- Closes a servo case from below, supports the circuit board and helps hold the lead.
- Datum: case centre in the seam plane, x towards the lead. The case above measures 28.8 x 12.9 mm there, with 1.2 mm walls.
- Rebates for locating lips, 0.5 mm wide and 0.55 deep, run along the inner edge of both side walls and the −x wall.
- Board: 0.8 mm thick, underside 0.8 below the seam; solder tags reach 0.4 lower. The motor stands on it.
- Four screws at (±12.65, ±4.7), 1.4 mm, heads 2.7 x 1.16 mm, from below.
- Lead: three 1.2 mm wires side by side, centred 1.4 above the seam. Its soft sleeve ends at x = 12.3 and stands 0.3 proud of its notch before closing. The sleeve's inner flange, 5.9 wide and 0.8 thick, lies behind the end wall and reaches 0.8 below the seam. Pull: 10 N.
- Room below the seam: 2.9 mm, screw heads included.
- 100,000 a year.

Screws clamp this cover to the case, so it is moulded in PBT-GF30, which creeps little under their heads.

The floor is 1.0 mm thick and lies 0.4 mm below the solder tags. At the corners the cover is cut back so that the heads sit on 1.74 mm of solid plastic and stand only 0.3 mm below the floor. Ledges on the corner blocks end 0.2 mm under the board and keep it and the motor from sinking.

Lips 0.45 mm wide and 0.5 mm high locate the cover on three sides. At the lead's end the rim is flat, since it squeezes the soft sleeve by 0.3 mm onto the wires.

Just behind the sleeve a 0.8 mm rib rises 1.3 mm above the seam. It lifts the wires by 0.5 mm, and that kink takes part of a pull before it reaches the solder joints.

The part in CadQuery (millimetres):

```python
"""Bottom cover. z = 0 is the floor that the servo stands on, 2.9 below the brief's datum; the case's upper seam is at z = 18.9."""

import math
import cadquery as cq

case_l, case_w, corner_r = 28.5, 12.6, 0.8  # at the upper seam
wall, low_wall, inner_r, draft = 1.0, 1.2, 0.3, 0.5  # floor, side walls, inner corners, draft in degrees
base_z, low_seam_z, seam_z = 0.3, 2.9, 18.9
lip_w, lip_h, lip_play, lip_short = 0.45, 0.5, 0.05, 2.7  # stepped lips in both seams, ending short of the screws
lead_in = 0.15
rib_t = 0.8
head_h = 1.16
screw_x, screw_y, notch_r = 12.65, 4.7, 1.7
clear_d = 1.55
post_r = 1.65
screw_places = [(i * screw_x, j * screw_y) for i in (-1, 1) for j in (-1, 1)]
cover_edge, seat_edge = 0.4, 0.3
board_z = 2.1
board_room = 0.2  # between the board and the cover's corner blocks
wire_d = 1.2
lead_z = 4.3
grip_x, grip_w, grip_kink = 11.4, 5.0, 0.5  # a rib of the cover kinks the lead behind the flange
grip_z = lead_z - wire_d / 2 + grip_kink


def level(z):
    return cq.Workplane("XY", origin=(0, 0, z))


def spread(z):
    """How far the drafted walls stand out at height z, against the upper seam."""
    return (seam_z - z) * math.tan(math.radians(draft))


def rounded(length, width, radius):
    """A rounded rectangle."""
    return cq.Sketch().rect(length, width).vertices().fillet(radius)


def outline(z):
    """The case's outline at height z."""
    grow = spread(z)
    return rounded(case_l + 2 * grow, case_w + 2 * grow, corner_r + grow)


def corners(radius):
    """The four corners that reach so far inward from the screws."""
    reach = 4.0
    places = [(x + math.copysign(reach - radius, x), y + math.copysign(reach - radius, y)) for x, y in screw_places]
    return cq.Sketch().push(places).face(rounded(2 * reach, 2 * reach, radius))


def room(z, depth, post, thick):
    """The inside of the case between its corner posts, so deep from its open face at height z."""
    grow = spread(z) - thick
    posts = level(z).placeSketch(corners(post)).extrude(depth, taper=-draft)
    return (
        level(z)
        .rect(case_l + 2 * grow, case_w + 2 * grow)
        .extrude(depth, taper=draft)
        .cut(posts)
        .edges()
        .filter(lambda e: e.BoundingBox().zlen > abs(depth) / 2)
        .filter(lambda e: abs(e.Center().x) > screw_x + inner_r or abs(e.Center().y) > screw_y + inner_r)
        .fillet(inner_r)
    )


def lip_set(z, thick):
    """The lips of a seam, on the inner half of each wall but the one at the lead's end."""
    x, y = case_l / 2 + spread(z) - thick, case_w / 2 + spread(z) - thick
    return (
        level(z)
        .pushPoints([(0, j * (y + lip_w / 2)) for j in (-1, 1)])
        .rect(2 * (screw_x - lip_short), lip_w)
        .moveTo(-x - lip_w / 2, 0)
        .rect(lip_w, 2 * (screw_y - lip_short))
        .extrude(lip_h)
        .edges(">Z")
        .chamfer(lead_in / 2)
    )


sole = (
    level(low_seam_z)
    .placeSketch(outline(low_seam_z))
    .extrude(base_z - low_seam_z, taper=draft)
    .cut(level(0).placeSketch(corners(notch_r)).extrude(low_seam_z))
    .edges()
    .filter(lambda e: e.BoundingBox().zlen > 1)
    .filter(lambda e: abs(e.Center().x) > screw_x + 1 or abs(e.Center().y) > screw_y + 1)
    .fillet(1.5 * cover_edge)
    .edges("<Z")
    .fillet(cover_edge)
)

# the corner blocks round it keep the board and the motor from sinking
tray = (
    room(low_seam_z, base_z + wall - low_seam_z, notch_r + rib_t, low_wall)
    .edges("<Z")
    .fillet(inner_r - 0.1)
)

# the rib that kinks the lead
grip = (
    cq.Workplane("XY", origin=(grip_x, 0, base_z + wall / 2))
    .placeSketch(rounded(rib_t, grip_w, rib_t / 2 - 0.02))
    .extrude(grip_z - base_z - wall / 2, taper=draft)
    .edges(">Z")
    .fillet(inner_r)
)

cover = (
    level(low_seam_z)
    .placeSketch(outline(low_seam_z))
    .extrude(head_h - low_seam_z, taper=draft)
    .edges("<Z")
    .fillet(seat_edge)
    .union(sole)
    .cut(tray)
    .cut(room(low_seam_z, board_z - board_room - low_seam_z, post_r, low_wall + lip_play))
    .union(lip_set(low_seam_z, low_wall))
    .union(grip)
    .cut(level(0).pushPoints(screw_places).circle(clear_d / 2).extrude(low_seam_z))
)

result = cover
```
